- The part that fingers hold when a server power supply is pulled from its bay, with up to 100 N.
- It sits on a U-shaped steel strip, 1.2 x 5, that hinges at its upper ends. Measured from the hinge axis: cross bar centred 16.5 below, U 38 wide outside.
- At rest it hangs in front of a flat fan guard, 4.7 from the axis. The case ends 20 below the axis, and neighbours stand at least 20.5 to each side.
- It must share the bending of the cross bar, which is too weak alone.
- Warm exhaust air passes it, so the material must be flame-retardant.
- Yearly need: 100,000.

PC-ABS V0 is moulded straight over the steel, so nothing has to be fastened and the grip cannot slide off.

The bar section is 7 thick and 6 high, with the strip at its middle. Plastic and steel then bend about the same line and share the load by stiffness. The plastic takes about two thirds of the 460 N mm, or 310 / (7 x 6² / 6) = 7 MPa.

At rest the grip clears the guard by 1.2 and the case's lower edge by 0.5. It is 40 wide, which leaves at least 0.5 to the neighbours on each side.

Sleeves 4 wide climb the arms to a total height of 9 and cover the strip's bends. Between them 32 mm stays open for fingers. The lower corners have a 3.5 radius and the long edges 0.8, for the hand. The faces draw from the middle with 1 degree of draft.

The part in CadQuery (millimetres):

```python
"""Handle grip."""

import cadquery as cq

EAR_X = 17.6
EAR_PLAY = 0.2
BAIL_T, BAIL_W, BAIL_DROP, BAIL_R = 1.2, 5, 16.5, 1.5
BAIL_X = EAR_X + EAR_PLAY + BAIL_T
GRIP_W, GRIP_T, GRIP_H, SLEEVE_W, SLEEVE_H = 40, 7, 6, 4, 9
CORNER_R, INNER_R = 3.5, 1.5


def rounded_block(x, depth, r):
    """A block hanging below z = 0, with its two lower corners rounded."""
    return (
        cq.Workplane("XY", origin=(0, 0, -depth))
        .box(2 * x, BAIL_W, depth, centered=(True, True, False))
        .edges("|Y and <Z")
        .fillet(r)
    )


def make_handle_bail():
    outer = rounded_block(BAIL_X, BAIL_DROP + BAIL_T / 2, BAIL_R + BAIL_T)
    inner = rounded_block(BAIL_X - BAIL_T, BAIL_DROP - BAIL_T / 2, BAIL_R)
    return outer.cut(inner)


low = -BAIL_DROP - GRIP_H / 2
top = low + SLEEVE_H
floor = low + GRIP_H
x_out = GRIP_W / 2
x_in = x_out - SLEEVE_W

# half the thickness, drafted and rounded towards its outer face
half = (
    cq.Workplane("XZ")
    .moveTo(-x_out, top)
    .lineTo(-x_out, low + CORNER_R)
    .tangentArcPoint((CORNER_R, -CORNER_R))
    .lineTo(x_out - CORNER_R, low)
    .tangentArcPoint((CORNER_R, CORNER_R))
    .lineTo(x_out, top)
    .lineTo(x_in, top)
    .lineTo(x_in, floor + INNER_R)
    .tangentArcPoint((-INNER_R, -INNER_R))
    .lineTo(-x_in + INNER_R, floor)
    .tangentArcPoint((-INNER_R, INNER_R))
    .lineTo(-x_in, top)
    .close()
    .extrude(GRIP_T / 2, taper=1)
    .faces("<Y")
    .edges()
    .fillet(0.8)
)

grip = half.mirror("XZ", union=True).cut(make_handle_bail())

result = grip
```
